This part is the surface round a PCR instrument's block and anchors its lid. Positions are (x, y) from the block's centre, y back; depths are from the surface. Spills must not get below.

- Block, 99 °C: body 106.5 x 70.5 mm; flange 118 x 80 mm, 3.35 mm deep, under a 2 mm gasket. Leads leave behind at x 0 and ±36, and up to 11 mm to either side of these.
- Heat sink: 124 mm wide, top 9.55 mm deep, M4 screws from below at (±21 and ±58, ±47.5). A foam pad, 20.5 x 9 mm and 2 mm thick, is glued on it round (−6.75, −55.5), under the hook.
- Housing: opening 154.4 x 176.4 mm round (0, 12.5), 3.5 mm thick, its top level with the surface, with a 4 mm foam seal beneath.
- Lid: M4 hinge screws at (±46, 76), cable of four loose wires at (30, 76) in a rubber grommet for an 8 mm hole. Its 2 mm hook enters at y −55.5, x −14 to −5, then swings to x 0, its toe 2.3 mm deep.

Allow for the lid pressing the block with 90 N, so the hook pulls up 52 N, the hinge 38 N. 1,500 a year.

Bosses, skirt, ledge and hook pocket in one piece call for injection moulding. PPS with 40% glass stays stiff beside a 99 °C block and withstands ethanol.

The surface is 2 mm thick and keeps 0.8 mm from the block. Skirt and bosses stand on the sink, so their height, and not the screws' torque, sets the gasket's squeeze: 2 to 1.35 mm. A ledge 6.3 mm deep runs under the housing and presses the foam seal from 4 to 2.8 mm.

The bores for the sink's screws stop 2.3 mm below the surface and those for the hinge are closed below, so no spill passes them. The cable's grommet fills its hole and stands 2 mm proud, so a shallow spill runs round it. A deeper one, or one that runs down the cable, gets below through the gaps between the four wires, so here the part as drawn misses the need: once the wires are in, the grommet's bore must be filled round and between them with silicone sealant. A cup encloses the hook's slot. It is open below, so that the mould can form the lip's underside; its rim presses the foam pad on the sink from 2 to 1.35 mm, and the pad closes it. The lip that the hook catches is 5 mm long and wide: held at its end alone it would see 52 x 5 / (5 x 2² / 6) = 78 MPa, and the cup's walls also hold its sides.

The hinge lies beyond the sink, so ribs tie its bosses to the nearest screws.

The part in CadQuery (millimetres):

```python
"""Deck. The block's frame: it stands on the sink, seals round the block, catches the hook and carries the hinge."""

from math import radians, tan
import cadquery as cq

WALL = 3.5
DECK_W = 153
DECK_Y0 = -75
DECK_Y1 = 100
DECK_T = 2
LEDGE_W, DECK_SEAL_T, DECK_SQUEEZE = 6, 4, 1.2  # the ledge presses a seal under the housing's top
DECK_LEDGE = DECK_SQUEEZE - DECK_SEAL_T - WALL
WELL_PITCH = 9
BLOCK_L = 106.5
BLOCK_W = 70.5
BLOCK_R = 3
FLANGE_L = 118
FLANGE_W = 80
FLANGE_T = 2.5
GASKET_T = 2
SQUEEZE = 0.65
FLANGE_TOP = -DECK_T - GASKET_T + SQUEEZE
BLOCK_Z = FLANGE_TOP - FLANGE_T
GRAPHITE_T = 0.2
MODULE_T = 3.3
ZONES = [k * 4 * WELL_PITCH for k in (-1, 0, 1)]
SINK_TOP = BLOCK_Z - MODULE_T - 2 * GRAPHITE_T
DECK_SCREWS = [(x, y) for x in (-58, -21, 21, 58) for y in (-47.5, 47.5)]
SLOT_X, SLOT_L, SLOT_W = -9.25, 11.5, 5
CUP_X, CUP_L, CUP_W, CUP_WALL = SLOT_X + 2.5, SLOT_L + 8, SLOT_W + 3, 1.5  # walls round the hook's slot; the foam pad on the sink closes them below
CABLE_X = 30
HINGE_Y = 76
HINGE_SCREWS = [(-46, HINGE_Y), (46, HINGE_Y)]
STEEL = 2
BRACKET_Y = 51
PIVOT_COLLAR = 1.3
END_PLAY = 0.2
HOOK_Y = -BRACKET_Y - STEEL - PIVOT_COLLAR - END_PLAY - STEEL / 2


def lean(height, angle):
    return abs(height) * tan(radians(angle))


def boss(d, root, end, draft=0.5):
    """A drafted round boss or hole along z, d across at its free end."""
    return (
        cq.Workplane("XZ")
        .polyline([(0, root), (d / 2 + lean(end - root, draft), root), (d / 2, end), (0, end)])
        .close()
        .revolve(360, (0, 0, 0), (0, 1, 0))
    )


def rib(length, width, root, end, draft=0.5, r=0):
    """A drafted rib or pocket along z, length x width at its free end."""
    sections = []
    for z, more in ((root, lean(end - root, draft)), (end, 0)):
        section = cq.Sketch().rect(length + 2 * more, width + 2 * more)
        if r:
            section = section.vertices().fillet(r + more).reset()
        sections.append(section.moved(cq.Location((0, 0, z))))
    return cq.Workplane("XY").placeSketch(*sections).loft(ruled=True)


def deck_room():
    return rib(
        DECK_W - 2 * DECK_T, DECK_Y1 - DECK_Y0 - 2 * DECK_T, DECK_LEDGE - DECK_T, -DECK_T, 1, 1
    ).translate((0, (DECK_Y0 + DECK_Y1) / 2, 0))


ledge, foot, cup = DECK_LEDGE, SINK_TOP, SINK_TOP + GASKET_T - SQUEEZE

skirt = rib(FLANGE_L + 5.4, FLANGE_W + 5.4, -DECK_T, foot, r=2.5).cut(
    rib(FLANGE_L + 0.6, FLANGE_W + 0.6, foot, -DECK_T, r=0.5)
)
for x in ZONES:  # ways out for the leads
    skirt = skirt.cut(rib(26, 6, foot, -DECK_T).translate((x, FLANGE_W / 2 + 2, 0)))

deck = (
    rib(DECK_W, DECK_Y1 - DECK_Y0, ledge, 0, 1, 2)
    .union(rib(DECK_W + 2 * LEDGE_W, DECK_Y1 - DECK_Y0 + 2 * LEDGE_W, ledge - DECK_T, ledge, 1, 2 + LEDGE_W))
    .translate((0, (DECK_Y0 + DECK_Y1) / 2, 0))
    .cut(deck_room())
    .union(skirt)
)
for s in (-1, 1):  # ribs from the hinge to the screws
    deck = deck.union(rib(1.5, 47, -DECK_T, foot).translate((s * DECK_SCREWS[-1][0], HINGE_Y - 1, 0)))
    deck = deck.union(rib(8, 1.5, -DECK_T, foot).translate((s * (DECK_SCREWS[-1][0] - 4), HINGE_Y, 0)))

deck = deck.union(rib(CUP_L, CUP_W, -DECK_T, cup, r=1).translate((CUP_X, HOOK_Y, 0)))
deck = deck.cut(rib(CUP_L - 2 * CUP_WALL, CUP_W - 2 * CUP_WALL, cup, -DECK_T).translate((CUP_X, HOOK_Y, 0)))

for x, y in DECK_SCREWS + HINGE_SCREWS:
    deck = deck.union(boss(10, -DECK_T, foot).translate((x, y, 0)))
deck = deck.cut(
    cq.Workplane("XY", origin=(0, 0, foot)).pushPoints(DECK_SCREWS).circle(2.5).extrude(7.2)  # M4 inserts
)
deck = deck.cut(cq.Workplane("XY").pushPoints(HINGE_SCREWS).circle(2.5).extrude(-7.2))

openings = (
    cq.Sketch()
    .rect(BLOCK_L + 1.6, BLOCK_W + 1.6)
    .vertices()
    .fillet(BLOCK_R + 0.8)
    .reset()
    .push([(SLOT_X, HOOK_Y)])
    .rect(SLOT_L, SLOT_W)
    .reset()
    .push([(CABLE_X, HINGE_Y)])
    .circle(4)
    .reset()
)
deck = deck.cut(cq.Workplane("XY").placeSketch(openings).extrude(-DECK_T))

result = deck
```
